Eight of these brace the lower tier of the steel stand under a palletizing robot. Each lies level between two upright legs, 80 mm square with corners rounded by 8 mm, whose facing sides are 626 mm apart, and touches a flat steel plate along its whole length. Four lie on the floor plate and four under the deck, with 560 mm between their centre lines. When the arm runs into its end stop, each side of the stand is pushed sideways with about 8.2 kN. The stand is used indoors, where people can touch it; 3,200 pieces are needed a year.

The rail must keep the legs square under the sideways push, so it needs bending stiffness and a full joint at each end. I take S235 square tube, 80 x 80 x 5, the same width as the legs, so that it can be welded flush to them and to the plate.

The push gives each rail end about 8.2 kN × 560 / 4 = 1.15 kN m. With a section modulus of (80⁴ − 70⁴)/(6 × 80) ≈ 35,300 mm³, less 5% for the rounded corners, that is 34 MPa, far below the steel's 235.

The tube is sawn square to 626 mm, so it butts against the flat of both legs without shaping. Its side walls stand over the legs' rounded corners, 0.6 to 8 mm off them, and these grooves are filled with weld. Its outer end edges are broken by 0.5 mm. Welding closes both ends, so a 6 mm hole in the middle of one side lets the heated air out.

CAD program (FreeCAD, mm):

```python
"""Lower rail, drawn upright along Z about its middle. In the stand it lies level, with the vent's side (-X) facing the inside of the stand."""

import FreeCAD as App
import Part
from FreeCAD import Vector

EDGE = 0.5  # cut edges that a hand meets are broken by this
DECK_SIDE = 800
TUBE, TUBE_WALL, TUBE_ROUND = 80, 5, 8
TUBE_VENT = 6  # for welding
WELD_LAND = 7
LOWER_SPAN = DECK_SIDE - TUBE - 2 * WELD_LAND
LOWER_RAIL = LOWER_SPAN - TUBE


def is_upright(edge):
    return abs(edge.Vertexes[0].Z - edge.Vertexes[-1].Z) > 1e-6


def rounded_bar(w, r, length):
    """Square bar with rounded corners, along Z about its middle."""
    bar = Part.makeBox(w, w, length, Vector(-w / 2, -w / 2, -length / 2))
    return bar.makeFillet(r, [e for e in bar.Edges if is_upright(e)])


length = LOWER_RAIL

tube = rounded_bar(TUBE, TUBE_ROUND, length)
tube = tube.makeChamfer(EDGE, [e for e in tube.Edges if not is_upright(e)])
tube = tube.cut(rounded_bar(TUBE - 2 * TUBE_WALL, TUBE_ROUND - TUBE_WALL, length))
tube = tube.cut(Part.makeCylinder(TUBE_VENT / 2, TUBE_WALL, Vector(-TUBE / 2, 0, 0), Vector(1, 0, 0)))

result = tube
Part.show(result)
```
